Two copper straps share a single 1/4 in carriage bolt on a live bar in a panelboard, and this part must stop them from swinging round it. The bolt's neck, 6.6 mm square and 4 mm long, enters a 7 mm square hole in the 6 mm thick bar from the back; the straps, each 6 mm thick, lie on the bar's other face, and each has a 4 mm round hole 24 mm above the bolt, 2 mm above the bar's edge, with its first bend starting at least 5 mm higher. A comb holds the straps while the nut is tightened, so afterwards a nearby compressor's shaking and the handling of breakers try to turn them, in dry air of up to 40 °C; 27,000 a year.

The bolt's square neck already keys to the bar, so the clip borrows it. Its upright leg sits under the bolt head with a 7 mm square hole. In 1.2 mm sheet it uses little of the 4 mm neck, and 2.8 mm still enters the bar.

At the top the clip bends over the bar's edge, 1.4 mm clear of it, and narrows to a tongue 3.2 mm wide. The tongue passes through both straps and 3 mm beyond. In the 4 mm holes it has about 0.3 mm of play to each side, which at 24 mm from the bolt lets a strap turn by 0.7° on the clip. The square holes give more: the 6.6 mm neck can turn by 3.6° each way in the bar's 7 mm hole, and the clip by as much again on the neck. So the clip stops a strap only after about 8° each way; within that, the friction of the tightened joint alone must hold it. That misses the need. A lug 4 mm wide must be cut and bent from the leg, 16 mm above the bolt, to enter an upright slot 4.2 mm wide in the bar. With 0.1 mm of play to each side there, a strap is stopped within 3°, sideways play at the bolt included.

Since the leg lies on the bar's back, no steel gets between the faces that carry the current.

It is stamped from mild steel in a compound die, bent once and zinc-plated. The lower corners are rounded by 5 mm.

The model, in CadQuery:

```python
"""Antiturn clip. On the bolt's square neck; its tongue passes over the bar's edge into both straps."""

import cadquery as cq

SIDES = (1, -1)
CROSS_TOP = 24
BAR_T, STRAP_T = 6, 6
EARTH_GAP = 26
BAR_W = 76
BAR_Z = (CROSS_TOP + EARTH_GAP, CROSS_TOP + EARTH_GAP + BAR_W)
BUS_BOLT_Z = BAR_Z[1] - 22
BUS_SQUARE = 7
CLIP_Z = BAR_Z[1] + 2
CLIP_T = 1.2
STRAP_W = 16
CLIP_FOOT = 9
CLIP_TONGUE = 3.2

top, tip = CLIP_Z - BUS_BOLT_Z, BAR_T + 2 * STRAP_T + 3
under, over = top - CLIP_T / 2, top + CLIP_T / 2

# bent sheet, with inner radius CLIP_T
clip = (
    cq.Workplane("XZ")
    .moveTo(0, -CLIP_FOOT)
    .lineTo(0, under - CLIP_T)
    .tangentArcPoint((CLIP_T, under), relative=False)
    .lineTo(tip, under)
    .lineTo(tip, over)
    .lineTo(CLIP_T, over)
    .tangentArcPoint((-CLIP_T, under - CLIP_T), relative=False)
    .lineTo(-CLIP_T, -CLIP_FOOT)
    .close()
    .extrude(STRAP_W / 2, both=True)
    .faces("<Z")
    .edges("|X")
    .fillet(5)
)

# clearance on both sides of the tongue
notches = (
    cq.Workplane("XY", origin=(0, 0, top))
    .pushPoints([((BAR_T - 1 + tip + 2) / 2, s * (CLIP_TONGUE / 2 + STRAP_W) / 2) for s in SIDES])
    .box(tip + 2 - (BAR_T - 1), STRAP_W - CLIP_TONGUE / 2, 2 * CLIP_T)
    .edges("|Z")
    .fillet(0.8)
)

# square for the bolt's neck
square = cq.Workplane("YZ").rect(BUS_SQUARE, BUS_SQUARE).extrude(-CLIP_T)

result = clip.cut(notches).cut(square)
```
